When our tumbling toy lands on its back, it stands on a second set of legs. This job is the front pair, 50,000 pairs a year.

All positions are from the key's axis (x forward), the mid-plane (y) and the deck's top (z). The deck offers three clips: two at x = 26.5 to 28.6, gripping at y = ±4.5, and one 2 mm wide on the mid-plane, over whatever crosses at x = 23.7. All grip at z = 0.5.

Soft boots with a 0.9 mm hole go on the ends. Their heels are at (43.1, ±18.5, 21.0), 8 mm in from the mouth; there the hole turns with a 3 mm radius and ends at (46.7, ±19.7, 18.4).

Ahead of the deck a weight sweeps an 11 mm radius about z = -9.3, from x = 34.8 to 41.2. Each hop can press one boot towards the deck with 3.7 N, 20 mm out from its clip. The legs must spring back.

Three clips suit a U: its bow lies flat on the deck under the middle clip, and its two sides run forward through the others. Held at three places, it can neither roll nor tip.

The legs leave the deck at x = 30.5 and rise outward, which keeps them about 3 mm clear of the whirling weight. A slight knee of some 10° lies just before each boot.

For the load, 3.7 N at 20 mm is 74 N mm, or 750 MPa in a 1.0 mm wire. That is within the reach of stainless spring steel 301, while soft wire would stay bent after the first hop. The 1.0 mm size also fills the clips' height and grips the 0.9 mm boot hole.

One length goes through the CNC bender, with 2 mm radii on the deck and at the knee and 3 mm where the boots turn. Chamfered ends ease the boots on.

The model, in FreeCAD:

```python
"""Upper front legs."""

import math
import FreeCAD as App
import Part
from FreeCAD import Vector

DECK = 30  # top of the leg carrier
EDGE = 0.2
WIRE_D, WIRE_BEND = 1, 2
WIRE_Z = DECK + WIRE_D / 2
UPPER_FRONT_X, UPPER_FRONT_Y, UPPER_FRONT_THIGH, UPPER_FRONT = 30.5, 4.5, (46, 51, 18), (51, 41, 10)
NOSE_BOW_X = 23.7
BOOT_ANGLE = 82
BOOT_BEND = 3
WIRE_TOE = 4.6
TOES = {"upper front": 35}  # turn of each boot on its wire, from +x


def polar(r, angle):
    return r * math.cos(math.radians(angle)), r * math.sin(math.radians(angle))


def way(heading, rise, length=1):
    return Vector(*polar(math.cos(math.radians(rise)), heading), math.sin(math.radians(rise))) * length


def other_side(p):
    return Vector(p.x, -p.y, p.z)


root = Vector(UPPER_FRONT_X, UPPER_FRONT_Y, WIRE_Z)
knee = root + way(*UPPER_FRONT_THIGH)
upper_front = [root, knee, knee + way(*UPPER_FRONT)]
LEGS = {"upper front": upper_front}


def leg(name):
    """Its corners, and the wire's end in the boot's toe."""
    *_, before, heel = LEGS[name]
    along = (heel - before).normalize()
    forward = (Vector(1, 0, 0) - along * along.x).normalize()
    forward = App.Rotation(along, TOES[name]).multVec(forward)
    ahead, down = polar(WIRE_TOE, 90 - BOOT_ANGLE)
    return [*LEGS[name], heel + forward * ahead + along * down]


def bow(half):
    return [other_side(p) for p in reversed(half)] + half


UPPER_FRONT_WIRE = bow([Vector(NOSE_BOW_X, UPPER_FRONT_Y, WIRE_Z), *leg("upper front")])


def wire_bends(corners):
    return [BOOT_BEND, *[WIRE_BEND] * (len(corners) - 4), BOOT_BEND]


def rounded_line(corners, radii):
    """A line through the corners, with an arc of the given radius at each inner one."""
    edges = []
    start = corners[0]
    for before, corner, after, radius in zip(corners, corners[1:], corners[2:], radii):
        back = (before - corner).normalize()
        ahead = (after - corner).normalize()
        half_angle = back.getAngle(ahead) / 2
        setback = radius / math.tan(half_angle)
        middle = (back + ahead).normalize() * (radius / math.sin(half_angle) - radius)
        arc_start = corner + back * setback
        arc_end = corner + ahead * setback
        edges.append(Part.LineSegment(start, arc_start).toShape())
        edges.append(Part.Arc(arc_start, corner + middle, arc_end).toShape())
        start = arc_end
    edges.append(Part.LineSegment(start, corners[-1]).toShape())
    return Part.Wire(edges)


corners = UPPER_FRONT_WIRE

line = rounded_line(corners, wire_bends(corners))
profile = Part.Wire(Part.Circle(corners[0], corners[1] - corners[0], WIRE_D / 2).toShape())
wire = line.makePipeShell([profile], True, False)

ends = [
    e for e in wire.Edges
    if min(e.CenterOfMass.distanceToPoint(p) for p in (corners[0], corners[-1])) < 0.01
]
result = wire.makeChamfer(EDGE, ends)
Part.show(result)
```
